The contact springs of an RJ45 socket are soldered into a circuit board, and a plug bends them each time it goes in. The solder must not feel that bending. Design one piece in front of the board that grips all eight roots.

From the socket's middle, y rearward from its front face, z up, mm: the board's front is at y 15.1. Springs stand at x ±0.51, ±1.53, ±2.55 and ±3.57, alternately at z 3.4 and z -3.4, starting with z 3.4 at x 3.57. Each root is 1.5 × 0.3 and enters from the front. It steps at y 14.75 to a tail 0.45 wide.

Other soldered tails stick 0.6 out of the board at x -3.9 and 1.3 (z 4.85, -5.65) and x -1.3 and 3.9 (z 5.65, -4.85). You stand on two rails, |x| 4.8 to 5.8, tops at z -4.6. Stay behind y 13.8, and within |x| 5.1 above z 3.6.

A plug presses each spring with up to 2 N near y 7, for years. V-0; 1,000,000 a year.

A steady load on small slots, right beside hot solder, calls for a plastic that neither creeps nor softens easily. I use PBT-GF30 V-0, injection moulded with inserts for the slots.

The bar is 10 wide, 9.2 high and 1.1 thick, and it lies on the board. Each slot is 1.45 × 0.3 for a root of 1.5, so the spring presses in with 0.05 of interference. At y 14.75 the slot steps down to 0.7 for the tail. The spring's shoulders stop on that step, which sets their depth and leaves a floor of 0.35. Slots in one row are 2.04 apart, so 0.59 of wall stays between them.

Ears along the lower edge widen the bar to 11.6, so that it stands on the rails at z -4.6. Round notches, 1.4 across, clear the other soldered tails where they reach into the bar's outline.

The model, in CadQuery:

```python
"""Support bar. Carries the springs, whose broad roots are pressed into it up to their shoulders, and keeps their bending off the solder."""

import cadquery as cq

WALL = 1.2
PLAY = 0.1
PITCH = 1.02
ROOM_X = 6
SUPPORT_W = 10
SUPPORT_T = 1.1
SUPPORT_Z = 4.6
SPRING_T = 0.3
ROOT_W = 1.5
SHOULDER_GAP = 0.35
LONG_ROW = 3.4
SHORT_ROW = -3.4
BOARD_Y = 15.1
BOARD_HOLE = 0.7
IDC_PITCH = 2.6
IDC_ROW = 5.25
IDC_STAGGER = 0.4
SUPPORT_Y = BOARD_Y - SUPPORT_T
PIN_X = {pin: (4.5 - pin) * PITCH for pin in range(1, 9)}
PIN_ROW = {pin: LONG_ROW if pin % 2 else SHORT_ROW for pin in PIN_X}
PIN_PLACES = [(x, PIN_ROW[pin]) for pin, x in PIN_X.items()]
IDC_X = [(k - 1.5) * IDC_PITCH for k in range(4)]
IDC_PLACES = [(x, row - IDC_STAGGER * (-1) ** k) for row in (-IDC_ROW, IDC_ROW) for k, x in enumerate(IDC_X)]

# The XZ plane faces -y, so negative depths run towards the board
bar = (
    cq.Workplane("XZ", origin=(0, SUPPORT_Y, 0))
    .rect(SUPPORT_W, 2 * SUPPORT_Z)
    .extrude(-SUPPORT_T)
    .moveTo(0, WALL / 2 - SUPPORT_Z)
    .rect(2 * (ROOM_X - 2 * PLAY), WALL)
    .extrude(-SUPPORT_T)
    .pushPoints(PIN_PLACES)
    .rect(ROOT_W - PLAY / 2, SPRING_T)
    .cutBlind(-(SUPPORT_T - SHOULDER_GAP))
    .pushPoints(PIN_PLACES)
    .rect(BOARD_HOLE, SPRING_T)
    .cutBlind(-SUPPORT_T)
)

# Notches round the other soldered tails
bar = bar.pushPoints(IDC_PLACES).circle(BOARD_HOLE).cutBlind(-SUPPORT_T)

result = bar
```
